- Carries a patient couch's bend joint at the end of a robot's forearm. Six a year.
- Datum: wrist centre; x forward along the roll axis, z right along the bend axis.
- x -400: roll reducer's output, 150 mm across, 12 M8 on 120 mm, and an 8 mm pin 62 mm above the axis; in the same face a shaft bearing, 62 x 17 mm.
- z +90: bend reducer's flange, 12 M8 on 204 mm; its 178 mm case reaches inward.
- z -70 to -83: bearing, 125 mm outside, which enters from the left.
- Between them turns a housing 116 mm wide.
- Two gear cartridges, 70 mm across, enter along z: from the right at x -315, from the left at x -240. Their gears mesh with two on the roll axis, which are fitted from above.
- x -188: a 36 mm bearing holder on the roll axis, and end-stop wedges on pegs 37 mm above and below.
- On each outer face: a toothed belt from the cartridge to the bend axis, with its tensioner and guard, and mounts for the covers. On the left also the pillar of a hose's eye, and under the gear box a cable clip.
- Peak torque: 3,000 N m about either axis.

The fork is a gear box with two cheeks, hollow and branched. At six a year, that means a sand casting in A356-T6 with one core, its seats milled afterwards.

The core forms the gear room, 170 mm long and 100 mm wide, and leaves it open at the top. The roll axis's two gears go in there, and a lid closes it. The front wall is 14 mm thick and holds the bearing holder.

The cheeks stand 126 mm apart, 5 mm clear of the turning housing on each side, and are 27 mm thick. The bend reducer's torque enters one cheek alone. Its arm is 116 mm high, so 3,000 N m gives 3,000,000 / (27 x 116² / 6) = 50 MPa, and a little under 60 where the clamping holes pass through. The roll torque bends the arms too, one up and one down: over the 153 mm between the cheeks' middles it puts 3,000,000 / 153 = 20 kN on each, which at the rear clamping holes, 175 mm from the bend axis, makes another 3,400 N m. With both torques at their peak, the arm sees about 125 MPa there; A356-T6 yields at about 165. Each arm sweeps into its ring with a radius of 140 mm, which avoids a sharp corner there.

The ring is 228 mm across, 12 mm outside the reducer's screw circle. At the rear, 12 M8 screws share the roll torque at about 4 kN each.

CAD program (FreeCAD, mm):

```python
"""Wrist fork."""

import math
import FreeCAD as App
import Part
from FreeCAD import Vector

WRIST_SCREWS = [(-165, 0)]
CUFF_SCREWS = [(-374, 15), (-374, -15)]
EYE_PILLARS = {1: ((102, 30), 108, 60), -1: ((90, 50), 90, 80)}  # a hose eye's pillar: radius and angle about the bend axis, the face on which it stands, length
REDUCER_45 = {"carrier": 150, "case": 178, "pcd": 204, "bolts": 12, "carrier_pcd": 120, "carrier_bolts": 12, "carrier_m": 8, "dowel": (62, 0)}
CARRIER_WELL = 16  # sinks the wrist reducers' output bolts, which then engage two diameters
SLIP = 0.1  # opens the large seats of bought units, whose spigots are fixed, by what the mill strays
PRESS = 0.02  # comes off the seats of bearings
APEX = {5: -315, 6: -240}  # the mitre pairs, from the wrist centre
PULLEY_D = 68.9
BELT_T = 2
CARTRIDGE_D = 70
CARTRIDGE_PCD = 82
BEARINGS = {6305: (25, 37, 62, 17), 61820: (100, 108, 125, 13)}  # bore, over the inner ring, outside, width
BEARING_SEATS = {size: outside - PRESS for size, (_, _, outside, _) in BEARINGS.items()}
NOSE_D = 36
TENSION_D = 32
TENSION_X = -205
STOCK = 3
ROLL_FACE = -400  # the roll reducer's output, from the wrist centre
FORK_R, FORK_ARM, FORK_BOX, FORK_GAP, FORK_HALF, FORK_THROAT, FORK_ROOM = 114, 58, 68, 63, 90, -188, (-372, -202, 50)
FORK_BLEND, FORK_DRAFT = 140, 1.1  # each cheek's arm sweeps into its ring by this radius
FLIP = App.Placement(Vector(0, 0, 0), App.Rotation(Vector(1, 0, 0), 180))
PITCH = {3: 0.5, 4: 0.7, 5: 0.8, 6: 1, 8: 1.25, 10: 1.5, 12: 1.75, 16: 2, 24: 3, 40: 1.5, 64: 2}
CORE = {3: 2.5, 4: 3.3, 5: 4.2, 6: 5, 8: 6.8, 10: 8.5, 12: 10.2, 16: 14, 24: 21}


def pos(x, y, z=0):
    return App.Placement(Vector(x, y, z), App.Rotation())


def about_z(a):
    return App.Placement(Vector(0, 0, 0), App.Rotation(Vector(0, 0, 1), a))


def radial(r, a):
    return r * math.cos(math.radians(a)), r * math.sin(math.radians(a))


def bolt_circle(pcd, count, z=0, at=App.Placement()):
    """Evenly spaced places that straddle X."""
    return [at * pos(*radial(pcd / 2, (k + 0.5) * 360 / count), z) for k in range(count)]


def spots(points, z, at=App.Placement()):
    return [at * pos(x, y, z) for x, y in points]


def corners(x, y, centre=(0, 0)):
    return [(centre[0] + a * x, centre[1] + b * y) for a, b in ((1, 1), (-1, 1), (-1, -1), (1, -1))]


def flipped(places):
    return [p * FLIP for p in places]


def facing(point, way, x_dir=None):
    z = Vector(*way)
    x = Vector(*(x_dir or ((0, 1, 0) if abs(way[0]) > 0.9 else (1, 0, 0))))
    return App.Placement(Vector(*point), App.Rotation(x, z.cross(x), z, "ZXY"))


def outline(points, radii=0):
    """A polygon with rounded corners; radii is one for all or one for each."""
    radii = radii if isinstance(radii, (list, tuple)) else [radii] * len(points)
    points = [Vector(x, y, 0) for x, y in points]
    bends = []
    for i, (p, r) in enumerate(zip(points, radii)):
        u = (points[i - 1] - p).normalize()
        v = (points[(i + 1) % len(points)] - p).normalize()
        half = u.getAngle(v) / 2
        back = r / math.tan(half)
        middle = p + (u + v).normalize() * (r / math.sin(half) - r)
        bends.append((p + u * back, middle, p + v * back))
    edges = []
    for i, (start, middle, end) in enumerate(bends):
        if radii[i]:
            edges.append(Part.Arc(start, middle, end).toShape())
        edges.append(Part.LineSegment(end, bends[(i + 1) % len(bends)][0]).toShape())
    return Part.Face(Part.Wire(edges))


def prism(face, z0, z1):
    """The face swept from z0 to z1."""
    return face.translated(Vector(0, 0, z0)).extrude(Vector(0, 0, z1 - z0))


def turned(points, at=App.Placement()):
    """The solid of revolution about Z of a profile of (radius, z)."""
    profile = Part.Face(Part.makePolygon([Vector(r, 0, z) for r, z in [*points, points[0]]]))
    return profile.revolve(Vector(0, 0, 0), Vector(0, 0, 1), 360).transformed(at.toMatrix())


def rod(d, z0, z1, at=App.Placement()):
    return Part.makeCylinder(d / 2, z1 - z0, Vector(0, 0, z0)).transformed(at.toMatrix())


def seat(d, depth, at, lead=0.5, over=20):
    """A bore that goes in from z = 0, with its lead-in."""
    return turned([(0, -depth), (d / 2, -depth), (d / 2, -lead), (d / 2 + lead, 0), (d / 2 + lead, over), (0, over)], at)


def drill(part, holes):
    """Sinks sets of holes into the part."""
    for places, kind, d, depth in holes.values():
        r = d / 2
        deep = depth + {"tap": math.ceil(2.5 * PITCH.get(d, 0)), "ream": 2}.get(kind, 0)
        small = CORE[d] / 2 if kind == "tap" else r - 0.1
        floor = [(0, -deep), (small, -deep), (small, -depth)] if deep > depth else [(0, -deep - 0.3 * d * (kind == "well"))]
        tool = turned([*floor, (r, -depth), (r, 0), (0, 0)])
        part = part.cut([tool.transformed(p.toMatrix()) for p in places])
    return part


def eye_foot(side):
    """The top of the pillar that carries a hose's eye."""
    (r, angle), z, length = EYE_PILLARS[side]
    return about_z(angle) * facing((r, 0, side * (z + length)), (0, 0, side), (0, 1, 0))


BUFFER_PEGS = (8, 12, 18)
ROLL_SEAT = facing((ROLL_FACE, 0, 0), (1, 0, 0))
CROSS = {5: pos(APEX[5], 0, 0), 6: pos(APEX[6], 0, 0) * FLIP}
ALONG_Y = facing((0, 0, 0), (0, 1, 0))
FORK_TOP = facing((sum(FORK_ROOM[:2]) / 2, FORK_BOX, 0), (0, 1, 0))
FORK_LID_SCREWS, LID_FACE = corners(75, 66), outline(corners(118, 12, (ROLL_FACE + 125, FORK_BOX + 12)), 10.5)
BELT_SIDES = {5: App.Placement(), 6: FLIP}
TENSION_PIVOT = pos(TENSION_X, -(PULLEY_D + TENSION_D) / 2 - BELT_T, FORK_HALF)  # the roller just touches the belt's back; swung in, it takes up 1.7 of length
BELT_GUARD_SCREWS = [(-128, 12), (-182, 23)]

# each set of holes: places, kind, diameter, depth
FORK_HOLES = {
    "carrier threads": (flipped(bolt_circle(REDUCER_45["carrier_pcd"], REDUCER_45["carrier_bolts"], 0, ROLL_SEAT)), "tap", 8, CARRIER_WELL + 2),
    # for the pin that stands in the roll reducer's output face and clocks the fork
    "dowel hole": ([ROLL_SEAT * pos(*radial(*REDUCER_45["dowel"])) * FLIP], "ream", REDUCER_45["carrier_m"], REDUCER_45["carrier_m"] + 2),
    "reducer 5 threads": (bolt_circle(REDUCER_45["pcd"], REDUCER_45["bolts"], FORK_HALF), "tap", 8, 19),
    "cartridge threads": ([q for at in CROSS.values() for q in bolt_circle(CARTRIDGE_PCD, 4, FORK_HALF, at)], "tap", 5, 12),
    "lid threads": (spots(FORK_LID_SCREWS, 0, FORK_TOP), "tap", 5, 12),
    "standoff threads": ([facing((x, y, s * FORK_HALF), (0, 0, s)) for s in (1, -1) for x, y in WRIST_SCREWS], "tap", 5, 12),
    "mount threads": ([facing((x, y, s * FORK_HALF), (0, 0, s)) for s in (1, -1) for x, y in CUFF_SCREWS], "tap", 4, 10),
    "tensioner threads": ([side * TENSION_PIVOT for side in BELT_SIDES.values()], "tap", 8, 15),
    "pillar thread": ([eye_foot(-1) * pos(0, 0, -EYE_PILLARS[-1][2])], "tap through", 10, FORK_HALF - FORK_GAP),
    "belt guard threads": ([q for side in BELT_SIDES.values() for q in spots(BELT_GUARD_SCREWS, FORK_HALF, side)], "tap", 5, 12),
}
THROAT = facing((FORK_THROAT, 0, 0), (1, 0, 0))
THROAT_WALL = FORK_THROAT - FORK_ROOM[1]
WEDGE_PEGS_Y = 37
WRIST_BUFFERS = [side * pos(FORK_THROAT, 0) * about_z(FORK_DRAFT) * facing((0, WEDGE_PEGS_Y, 0), (1, 0, 0), (0, 0, -1)) for side in (App.Placement(), FLIP)]
FORK_CLIP = facing((-350, -FORK_BOX, 0), (0, -1, 0))
FORK_JIG_HOLES = {
    "peg holes": ([q for at in WRIST_BUFFERS for q in spots([(s * BUFFER_PEGS[2], 0) for s in (-1, 1)], 0, at)], "drill", BUFFER_PEGS[0] + 0.2, BUFFER_PEGS[1] + 2),
    "seat of the nose holder": ([THROAT], "ream", NOSE_D, THROAT_WALL + 7),
    # takes the mastering gauge, whose blade drops into a notch in the reducer's flange at the axis's reference angle
    "gauge seat": ([ROLL_SEAT * about_z(180) * facing((88, 0, 7), (1, 0, 0))], "pin", 6, 8),
    "clip thread": ([FORK_CLIP], "tap", 4, 10),
}
FORK_CLAMPS = [*corners(25, 42, (-150, 0)), (REDUCER_45["pcd"] / 2, 0)]
CLAMP_PLACES = spots(FORK_CLAMPS, FORK_HALF + 5) + flipped(spots(FORK_CLAMPS, -FORK_HALF - 5))
FORK_CLAMP_HOLES = {
    "wells for the clamping screws": (CLAMP_PLACES, "well", 18, 12),
    "clamping holes": (CLAMP_PLACES, "drill", 6.6, 34),
}


def fork_throat():
    """The gap between the cheeks, which widens both ways from y = 0."""
    def section(z):
        grow = abs(z) * math.tan(math.radians(FORK_DRAFT))
        x, half = FORK_THROAT - grow, FORK_GAP + grow
        face = outline([(130, -half), (130, half), (x, half), (x, -half)], [0, 0, 12 + grow, 12 + grow])
        return face.OuterWire.translated(Vector(0, 0, z))

    lower = Part.makeLoft([section(-120), section(0)], True, True)
    upper = Part.makeLoft([section(0), section(120)], True, True)
    return lower.fuse(upper).transformed(ALONG_Y.toMatrix())


def fork_casting():
    """The box for the mitre gears, and two cheeks. It draws along Y."""
    rear = ROLL_FACE + 10
    # the blend between arm and ring touches the arm at foot and the ring at tip
    y = FORK_ARM + FORK_BLEND
    centre = Vector(-math.sqrt((FORK_R + FORK_BLEND) ** 2 - y ** 2), y, 0)
    foot = Vector(centre.x, FORK_ARM, 0)
    tip = centre * (FORK_R / (FORK_R + FORK_BLEND))
    middle = centre + ((foot - centre) + (tip - centre)).normalize() * FORK_BLEND
    foot_2, tip_2, middle_2 = [Vector(v.x, -v.y, 0) for v in (foot, tip, middle)]
    box = Part.makePolygon([
        foot_2,
        Vector(FORK_THROAT + 22, -FORK_ARM, 0),
        Vector(FORK_THROAT, -FORK_BOX, 0),
        Vector(rear, -FORK_BOX, 0),
        Vector(rear, FORK_BOX + STOCK, 0),
        Vector(FORK_THROAT, FORK_BOX + STOCK, 0),
        Vector(FORK_THROAT + 22, FORK_ARM, 0),
        foot,
    ])
    side = Part.Face(Part.Wire([
        *box.Edges,
        Part.Arc(foot, middle, tip).toShape(),
        Part.Arc(tip, Vector(FORK_R, 0, 0), tip_2).toShape(),
        Part.Arc(tip_2, middle_2, foot_2).toShape(),
    ]))
    body = prism(side, -FORK_HALF, FORK_HALF).cut(fork_throat())

    # the round flange for the roll reducer, with its back drafted
    back = ROLL_FACE + 16
    lean = 100 * math.tan(math.radians(FORK_DRAFT))
    slab = prism(outline([(ROLL_FACE - 20, -100), (back - lean, -100), (back, 0), (back - lean, 100), (ROLL_FACE - 20, 100)]), -100, 100)
    flange = rod(176, -5, 20, ROLL_SEAT).common(slab)
    return body.fuse(flange).removeSplitter()


def fork_core():
    x0, x1, half = FORK_ROOM
    room = prism(outline(corners((x1 - x0) / 2, half, ((x0 + x1) / 2, 0)), 12), -48, 130)
    room = room.makeFillet(6, [e for e in room.Edges if abs(e.CenterOfMass.z + 48) < 0.01])
    return room.transformed(ALONG_Y.toMatrix()).fuse(rod(46, -60, 40, ROLL_SEAT))


fork = fork_casting()
fork = fork.cut(fork_core())
fork = fork.cut(prism(LID_FACE, -100, 100))
for tool in (
    seat(REDUCER_45["carrier"] + SLIP, 5, ROLL_SEAT * pos(0, 0, -5) * FLIP),
    seat(BEARING_SEATS[6305], 17, ROLL_SEAT * FLIP),
    rod(52, 0, 32, ROLL_SEAT),
    *[seat(CARTRIDGE_D, 52, at * pos(0, 0, FORK_HALF)) for at in CROSS.values()],
    seat(REDUCER_45["case"] + SLIP, 32, pos(0, 0, FORK_HALF)),
    seat(BEARING_SEATS[61820], 20, pos(0, 0, -FORK_HALF) * FLIP),
    rod(118, -FORK_HALF, -58),
):
    fork = fork.cut(tool)
for holes in (FORK_HOLES, FORK_JIG_HOLES, FORK_CLAMP_HOLES):
    fork = drill(fork, holes)

result = fork.removeSplitter()
Part.show(result)
```
